This is the barrel of a spring cylinder that helps a palletizing arm's shoulder. A compression spring inside pushes a piston toward the upper end, and the barrel carries the reaction between its two end caps.

- Spring: 118 mm outside, 355 mm long with the piston at its upper end.
- Piston, nut and rod end: 25 mm beyond the spring. Leave a few millimetres before the cap.
- Upper cap: reaches 20 mm in, and the head of the screw in its middle 2 mm further; removable, held by six radial M8 screws 10 mm from the end, the first at 30°.
- Lower cap: reaches 5 mm in, permanent.
- The piston slides up to 180 mm on a plastic guide ring, at every cycle.
- Spring force: up to 3.4 kN.
- Nearest face of the arm: 83 mm from the cylinder's axis, screw heads included.

150 a year.

The length is a sum: 20 for the upper cap, 4 of air, 25 for piston and rod end, 355 for the spring and 5 for the lower cap make 409 mm. The head of the cap's middle screw takes 2 of the 4 mm of air, so the rod end clears it by 2 mm.

Drawn tube of 130 x 4 mm fits round the spring with 2 mm to spare on each side. With the 8 mm screw heads it reaches 73 mm from the axis, inside the 83 allowed. Each of the six screws bears on the wall with 570 N, about 18 MPa, so S235 is strong enough, and it welds well to the lower cap.

The tube is sawn, and the six 9 mm holes are drilled in a jig. The bore is honed to 122.2 mm, because the guide ring would wear on a drawn surface. Honing can only widen it, and ordinary drawn tube may come some tenths over its nominal bore, so the tube must be ordered with a bore of 122.0 mm at most. Both outer edges are chamfered by 0.4 mm for the hands that fit it. The bore's upper edge is chamfered by 1 mm, because the spring goes in past it by hand and the guide ring is pushed over it: a sharp edge would cut fingers and shave the ring. The chamfer opens the mouth to 124.2 mm and leaves 2.5 mm of the wall's end for the upper cap to rest on.

CAD program (CadQuery, mm):

```python
"""Balancer tube."""

import math
import cadquery as cq

EDGE_BREAK = 0.4  # on the cut edges that a hand meets
BORE_LEAD_IN = 1  # on the bore's upper edge, where spring and guide ring go in
CLEAR = {3: 3.4, 4: 4.5, 5: 5.5, 6: 6.6, 8: 9, 10: 11, 12: 13.5, 16: 17.5}  # ISO 273, medium


def polar(length, angle):
    return length * math.cos(math.radians(angle)), length * math.sin(math.radians(angle))


BALANCER, BALANCER_WALL, BALANCER_END = 130, 4, 494  # the drawn tube's diameter and wall; from the pivot above it to the lower cap's outer face
EYE_NECK = 65  # from that pivot to the upper cap's outer face
CAP_FLANGE = 10  # what each cap adds beyond the tube's end
BALANCER_BORE = BALANCER - 2 * BALANCER_WALL + 0.2  # honed
TUBE_FROM, TUBE_TO = EYE_NECK + CAP_FLANGE, BALANCER_END - CAP_FLANGE
CAP_SCREWS = 6
CAP_SCREW_AT = 10

tube = (
    cq.Workplane("XY")
    .circle(BALANCER / 2)
    .circle(BALANCER_BORE / 2)
    .extrude(TUBE_FROM - TUBE_TO)
    .edges("%CIRCLE")
    .edges(cq.selectors.RadiusNthSelector(-1))
    .chamfer(EDGE_BREAK)
    .faces(">Z")
    .edges(cq.selectors.RadiusNthSelector(0))
    .chamfer(BORE_LEAD_IN)
)

for a in range(30, 360, 360 // CAP_SCREWS):
    plane = cq.Plane(origin=(0, 0, -CAP_SCREW_AT), xDir=(0, 0, 1), normal=(*polar(1, a), 0))
    tube = tube.cut(cq.Workplane(plane).circle(CLEAR[8] / 2).extrude(BALANCER))

result = tube
```
